- Job: the bed on which one rear shaft bearing of a chain carrier slides to keep the chains tight.
- Datum: the nominal shaft position along the bed; plus is to the rear.
- Above: a 1.5 mm sliding liner, 84 mm wide, then a shoe 84 x 444 mm that moves from -6 to +36 mm.
- In front: a coil spring, 63 mm in diameter, pushes the shoe to the rear. It hangs 17.5 mm below the bed's top and, with the shoe at +36 mm, reaches back to -186 mm.
- Two shoulder screws guide the shoe and hold it down, at -161 and +191 mm. Each has an M12 thread 18 mm long.
- Below: an upright tube from -156 to -76 mm, and a leaning one from +84 to +165 mm, both 100 mm wide.
- Load: 5 kN down. Chain pull above the bed tips the shoe forward and lifts its rear screw with up to 2 kN.
- Yearly need: 60.

A spring takes the chain pull, so this bed only carries weight and keeps the shoe from tipping. Laser-cut S235 plate does that, and the liner provides the sliding face, so I leave the top unmachined.

The thickness is 20 mm because the shoulder screws need 18 mm of thread. Both tapped holes are centred outside the tubes below, but the front one still overlaps the upright tube's front face by 1 mm, and a weld right across that face would run into its thread. Tap this hole before welding, and leave a 30 mm gap in that weld, centred on the hole.

The plate runs from -184 to +226 mm. It is longer to the rear because the shoe travels that way as the chains wear. Its front edge is the line about which the shoe would tip; the rear screw stands 375 mm behind it, which keeps the lifting force small. At 100 mm wide it matches the tubes for welding. The corners are rounded to 5 mm and the edges of the outline have a 0.3 mm chamfer.

The part in FreeCAD (millimetres):

```python
"""Rear cap."""

import FreeCAD as App
import Part
from FreeCAD import Vector

SLAB = 20
EDGE_BREAK = 0.3  # on the cut edges of pieces that are too large for the tumbler
SHOE_SLOTS = 352
REAR_CAP = (-184, 226)
TAKE_UP = (-6, 36)  # inward for the seven teeth's chordal motion, outward for 2% of chain wear


def rims(part):
    """The cut edges on both faces of a plate; round holes are left out."""
    return [e for e in part.Edges if abs(e.CenterOfMass.z - SLAB / 2) > SLAB / 4 and len(e.Vertexes) == 2]


SHOE_SCREWS = [(0, end * SHOE_SLOTS / 2 + sum(TAKE_UP) / 2) for end in (-1, 1)]
blank = Part.makeBox(100, REAR_CAP[1] - REAR_CAP[0], SLAB, Vector(-50, REAR_CAP[0], 0))
corners = [e for e in blank.Edges if abs(e.CenterOfMass.z - SLAB / 2) < SLAB / 4]
blank = blank.makeFillet(5, corners)
for x, y in SHOE_SCREWS:
    blank = blank.cut(Part.makeCylinder(12 / 2, SLAB + 2, Vector(x, y, -1)))

result = blank.makeChamfer(EDGE_BREAK, rims(blank))
Part.show(result)
```
